A furnace door hangs on an upright post that turns in two bearings. This bracket carries the lower one. Twelve a year.

From the post's axis:
- The vessel's axis lies 1120 mm to the side. Its flange, 2040 outside and 50 thick, starts 45 behind; the jacket beyond it is 1880 outside.
- The bracket's top is 585 below the vessel's axis. On it sit a 200 square pad, 16 thick, and the bearing: flange 20, four M16 × 45 screws in a 143 square.
- Beyond the pad, away from the vessel, stands the door's stop, 80 × 40.
- A 20 mm gusset stands on top, 135 behind, starting 150 toward the vessel.
- Door and arm weigh an estimated 900 kg: 8.8 kN down, and 9.2 kN sideways 45 above the top. The stop takes 6.5 kN, 230 up.
- The door's rim, radius 985, moves in front of the flange.

The bracket is a shelf that has to bring the door's weight into the vessel. I cut it by laser from 25 mm S355. One edge meets the flange's rim, 284 from the post, and a tail 65 wide runs on behind the flange to the jacket and is bevelled to it, so it can be welded to both.

On the far side the plate reaches 145 past the post's axis: 100 for the pad and 45 for the door's stop.

Bending is worst where the gusset begins. There the plate is 258 wide, and (8800 × 150 + 9200 × 57.5) / (258 × 25² / 6) = 69 MPa. That leaves a margin for twisting and for the stop's blow.

The four holes are tapped M16 in line with the pad. Past the bearing's flange a screw has 25 mm of thread, 9 of it in the bracket. The edge clears the door's rim by 35.

The model, in CadQuery:

```python
"""Lower hinge bracket."""

import math
import cadquery as cq

AXIS_Z = 1385  # height of the vessel's axis
FIT = 0.05  # fit-up gap of a welded seam
JACKET_R = 940
FLANGE_R, FLANGE_T = 1020, 50
HINGE_X = -45
HINGE_Y = 1120
HINGE_Z = AXIS_Z
HINGE_HALF = 585

FLANGE_BEARING_UNIT_E = 143  # bolt spacing
rise = HINGE_Z - AXIS_Z - HINGE_HALF - 25

near, middle = min(abs(rise), abs(rise + 25)), rise + 12.5
rim, wall = math.sqrt((FLANGE_R + FIT) ** 2 - near ** 2), math.sqrt(JACKET_R ** 2 - middle ** 2)

piece = (
    cq.Workplane("XY")
    .polyline([
        (-115, 145),
        (-115, -110),
        (-40, rim - HINGE_Y),
        (FLANGE_T - HINGE_X, rim - HINGE_Y),
        (FLANGE_T - HINGE_X, wall - HINGE_Y - 9),
        (160, wall - HINGE_Y - 9),
        (160, -100),
        (115, 145),
    ])
    .close()
    .extrude(25)
    .edges("|Z").edges(">Y")
    .fillet(8)
)

# Cuts off all that lies beyond the plane tangent to the jacket
beyond = (
    cq.Workplane(cq.Plane(origin=(0, wall - HINGE_Y, 12.5), xDir=(1, 0, 0), normal=(0, -wall, -middle)))
    .rect(400, 100)
    .extrude(50)
)
piece = piece.cut(beyond)

piece = (
    piece.faces(">Z")
    .workplane(origin=(0, 0, 25))
    .rarray(FLANGE_BEARING_UNIT_E, FLANGE_BEARING_UNIT_E, 2, 2)
    .hole(16)
)

result = piece
```
